Behind a rotary actuator, a housing carries two adjustable stop blocks. Distances run rearward from the actuator's end face.

- Actuator: 49.5 mm across; three notches at 30°, 150° and 270° on a 43 mm circle, 8 mm wide and 5.5 deep, with M5 threads for 35 mm screws with 7 x 5 mm heads.
- Stop lever: sweeps a radius of 17.3 up to 15.7 mm; its 13.8 mm hub runs on rearward.
- Two blocks: 8.5 mm wide at a mean radius of 13.2, 42° long, from 11.5 to 16.2. Each has a tongue 4.0 mm wide and 2.1 high, and moves from ±33° to ±153°.
- Each block is clamped from behind by a plate 8.5 mm wide and an M4 screw, about 4,250 N, and takes 3.8 N·m.
- Cover: seats at 24.5 mm. Midway between the notches, three legs, 4 x 1.4 mm with inner faces at radius 19.5, hook inward at 11.5 mm. Outside each leg a tab, 7.4 mm wide at its tip and up to 1.8 thick, reaches forward to 19.3 mm, flush with the ring's skin.
- 20,000 a year.

Everything here can be drawn along one axis, so I die-cast the ring in A380 and drill only the three screw holes.

A web 2.5 mm thick carries the blocks. It is thicker than their 2.1 mm tongues, so the clamp grips the web and never bottoms. Each curved slot spans 165°: 120° of travel, 42° of block and 3° to spare. It is 4.5 mm wide at the rear and drafts open toward the blocks.

The two slots leave the web's inner part on two bridges, 4.1 and 1.7 mm wide at their narrowest. A rim, 1.2 mm high round the 15 mm opening, stiffens it. The narrow bridge is the price of the full swing.

Three lugs enter the actuator's notches with 0.3 mm of play and run on inside as screw bosses. Six notches at the rear sink the screw heads and admit the cover's legs, which pass through windows to a ledge.

The part in build123d (millimetres):

```python
"""Stopper ring. z runs rearward, and the actuator's end face lies at z = 40."""

from math import cos, radians, sin, tan
from build123d import *

BODY_D = 50
BODY_L = 40
CORE_DRAFT = 2
BOLT_CIRCLE = 43
SCREW_ANGLE, LUG_ANGLE = 90, 30  # the first of the cover's three legs, and of the three lugs
NOTCH_W, NOTCH_DEPTH = 8, 5.5
SEAT_Z = BODY_L - NOTCH_DEPTH
M5_CLOSE = 5.2
RING_L, RING_DRAFT = 24.5, 0.55
RING_END = BODY_L + RING_L
RING_SEAT_Z = RING_END - NOTCH_DEPTH
LUG_PLAY = 0.3
ROOM_R, LEDGE_Z = 21.3, BODY_L + 11.5
TRACK_R, TRACK_W, TRACK_Z, WEB_T = 13.2, 9, BODY_L + 16.2, 2.5
WEB_BORE, RIM_H, SLOT_W, SLOT_OVERRUN = 15, 1.2, 4.5, 1.5
WINDOW_R, WINDOW_H, WINDOW_W, WINDOW_AHEAD = 19.4, 2.8, 5, 3.2
WEB_END = TRACK_Z + WEB_T
SWING = 240
FINGER_ANGLE = 24
BLOCK_ANGLE = 42
BLOCK_SHUT = (FINGER_ANGLE + BLOCK_ANGLE) / 2  # a block's angle from mid-stroke, set for no swing
BLOCK_OPEN = BLOCK_SHUT + SWING / 2


def lean(length, angle):
    """How far a face with this draft leans over this length."""
    return length * tan(radians(angle))


def polar(r, angle):
    return r * cos(radians(angle)), r * sin(radians(angle))


def bolt_holes(first, count=3):
    return [polar(BOLT_CIRCLE / 2, first + 360 / count * k) for k in range(count)]


def ring_r(z):
    return BODY_D / 2 - lean(abs(z - RING_END), RING_DRAFT)


def level(z):
    return Plane.XY.offset(z)


def outline(corners, plane=Plane.XZ):
    """A closed sketch through corners (u, v), or (u, v, radius) where the corner is round."""
    with BuildSketch(plane) as sketch:
        with BuildLine():
            Polyline(*[c[:2] for c in corners], close=True)
        make_face()
        for u, v, radius in (c for c in corners if len(c) == 3):
            fillet(sketch.vertices().sort_by_distance((u, v, 0))[0], radius)
    return sketch.sketch


def sector(z, radius, width, angle, corner=0.0, middles=(0,)):
    """Pieces of a ring at height z, one about each of the angles in middles."""
    with BuildSketch(level(z)) as sketch:
        for middle in middles:
            with BuildLine():
                inner = CenterArc((0, 0), radius - width / 2, middle - angle / 2, angle)
                outer = CenterArc((0, 0), radius + width / 2, middle - angle / 2, angle)
                Line(inner @ 0, outer @ 0)
                Line(inner @ 1, outer @ 1)
            make_face()
        if corner:
            fillet(sketch.vertices(), corner)
    return sketch.sketch


def notches(z, width, count):
    """U shapes that open outward from the bolt circle."""
    with BuildSketch(level(z)) as sketch:
        with PolarLocations(BOLT_CIRCLE / 2 + NOTCH_W / 2, count, LUG_ANGLE):
            SlotCenterToCenter(NOTCH_W, width)
    return sketch.sketch


def leg_windows():
    """The ways for the cap's legs; they run on past the ledge, so that the legs' tips have room to spring outward."""
    floor = LEDGE_Z - WINDOW_AHEAD
    with BuildPart() as windows:
        with BuildSketch(level(floor)):
            with PolarLocations(WINDOW_R + lean(WINDOW_AHEAD, CORE_DRAFT) + WINDOW_H / 2, 3, SCREW_ANGLE):
                RectangleRounded(WINDOW_H, WINDOW_W, 0.4)
        extrude(amount=RING_SEAT_Z - floor, taper=-CORE_DRAFT)
    return windows.part


def ring_casting():
    """The stopper ring before its screw holes are drilled."""
    tip, wall, rim = SEAT_Z + LUG_PLAY, TRACK_R + TRACK_W / 2, TRACK_R - TRACK_W / 2
    with BuildPart() as ring:
        revolve(outline([(ROOM_R, BODY_L), (BODY_D, BODY_L), (BODY_D, RING_END), (0, RING_END), (0, LEDGE_Z),
                         (ROOM_R - lean(LEDGE_Z - BODY_L, CORE_DRAFT), LEDGE_Z)]), Axis.Z)
        # The three lugs run on inside as screw bosses.
        extrude(notches(tip, NOTCH_W - 2 * LUG_PLAY, 3), LEDGE_Z - tip, taper=-CORE_DRAFT)
        revolve(outline([(wall + lean(TRACK_Z - tip, 1.5), tip), (ring_r(tip), tip), (BODY_D / 2, RING_END),
                         (wall + lean(RING_END - WEB_END, CORE_DRAFT), RING_END), (wall, WEB_END), (WEB_BORE / 2, WEB_END),
                         (WEB_BORE / 2 + lean(WEB_T + RIM_H, CORE_DRAFT), TRACK_Z - RIM_H),
                         (rim - lean(RIM_H, CORE_DRAFT), TRACK_Z - RIM_H), (rim, TRACK_Z), (wall, TRACK_Z)]), Axis.Z, mode=Mode.INTERSECT)
        # One curved slot for each block, drafted toward the track
        middle = (BLOCK_OPEN + BLOCK_SHUT) / 2
        slots = sector(WEB_END, TRACK_R, SLOT_W, SWING / 2 + BLOCK_ANGLE + 2 * SLOT_OVERRUN, 1, (middle, -middle))
        extrude(slots, -WEB_T, taper=-CORE_DRAFT, mode=Mode.SUBTRACT)
        # Notches for three screw heads and the cap's three tabs
        with BuildSketch(level(RING_SEAT_Z)):
            with PolarLocations(BOLT_CIRCLE / 2, 6, LUG_ANGLE):
                Rectangle(1.5 * NOTCH_W, NOTCH_W)
        extrude(amount=NOTCH_DEPTH, taper=-CORE_DRAFT, mode=Mode.SUBTRACT)
        add(leg_windows(), mode=Mode.SUBTRACT)
    return ring.part


casting = ring_casting()
with BuildPart() as ring:
    add(casting)
    with Locations(*bolt_holes(LUG_ANGLE)):
        Hole(M5_CLOSE / 2)

result = ring.part
```
